To level an underwater vehicle, ballast goes into a round well in the roof of its foam float, near the stern. The well is 60.5 mm in diameter and 40 mm deep, with smooth walls, and a flat cover lies across its mouth. The piece must pull down with at least 0.7 kg in sea water, and the crew must be able to lift it out of the full-depth well during a tank trial. Water reaches it all the time. 15 a year.

The well holds about 115 cm³, so the material has to give 0.7 kg net from that. Steel does: 0.90 kg in air less 0.12 kg of displaced water leaves 0.78 kg. Aluminium would leave under 0.2 kg. Lead would pull harder than needed and hold a thread poorly.

I saw a 40 mm length from 60 mm round bar of 316, which lies in sea water without paint. The 0.5 mm of play lets it drop in by hand, and at full depth the cover keeps it from rattling up and down.

With smooth walls around it there is nothing to grip, so the top face has an M6 thread, 12 mm deep. Any M6 screw then serves as a handle.

The model, in build123d:

```python
"""End trim weight."""

from collections import namedtuple
from functools import cache
from build123d import *

COVER_WELL_DEPTH = 40
END_TRIM_D = 60
Z = Vector(0, 0, 1)
PITCH = {2: 0.4, 2.5: 0.45, 3: 0.5, 4: 0.7, 5: 0.8, 6: 1, 8: 1.25, 10: 1.5, 12: 1.75}
Bore = namedtuple("Bore", "at along d depth sink flat ream tap pitch thread", defaults=(0, False, False, 0, 0, 0))


def tapped(at, along, size, thread, pitch=None, through=False):
    pitch = pitch or PITCH[size]
    return Bore(at, along, round(size - pitch + 0.001, 2 if size < 3 else 1), thread + (0 if through else 2 * pitch), tap=size, pitch=pitch, thread=thread)


def facing(at, way):
    return Plane(Vector(at), z_dir=Vector(way)).location


def outline(*points, plane=Plane.XY):
    """A closed sketch; a third number rounds that corner."""
    with BuildSketch(plane) as sketch:
        Polygon(*[p[:2] for p in points], align=None)
        for p in (p for p in points if len(p) == 3):
            fillet(sketch.vertices().sort_by_distance((p[0], p[1], 0))[0], p[2])
    return sketch.sketch


def half_section(*points):
    return outline(*points, plane=Plane.XZ)


@cache
def hole_room(d, depth, sink, flat, tap, thread):
    mouth = (tap or d) / 2
    top = [(sink / 2, -0.2), (sink / 2, 0), (mouth, sink / 2 - mouth)] if sink else [(mouth, -0.2)]
    step = [(mouth, thread), (d / 2, thread)] if tap else []
    foot = [(d / 2, depth)] if depth > thread else []
    with BuildPart() as room:
        revolve(half_section((0, -0.2), *top, *step, *foot, (0, depth + (0 if flat else 0.3 * d))), Axis.Z)
    return room.part


def holes(bores):
    return [facing(h.at, h.along) * hole_room(h.d, h.depth, h.sink, h.flat, h.tap, h.thread) for h in bores]


TRIM_HOLES = [tapped((0, 0, 0), -Z, 6, 12)]  # for a screw that pulls the weight out of its pocket


def trim_weight(d, length):
    with BuildPart() as weight:
        Cylinder(d / 2, length, align=(Align.CENTER, Align.CENTER, Align.MAX))
        add(holes(TRIM_HOLES), mode=Mode.SUBTRACT)
    return weight.part


@cache
def make_end_trim_weight():
    return trim_weight(END_TRIM_D, COVER_WELL_DEPTH)


result = make_end_trim_weight()
```
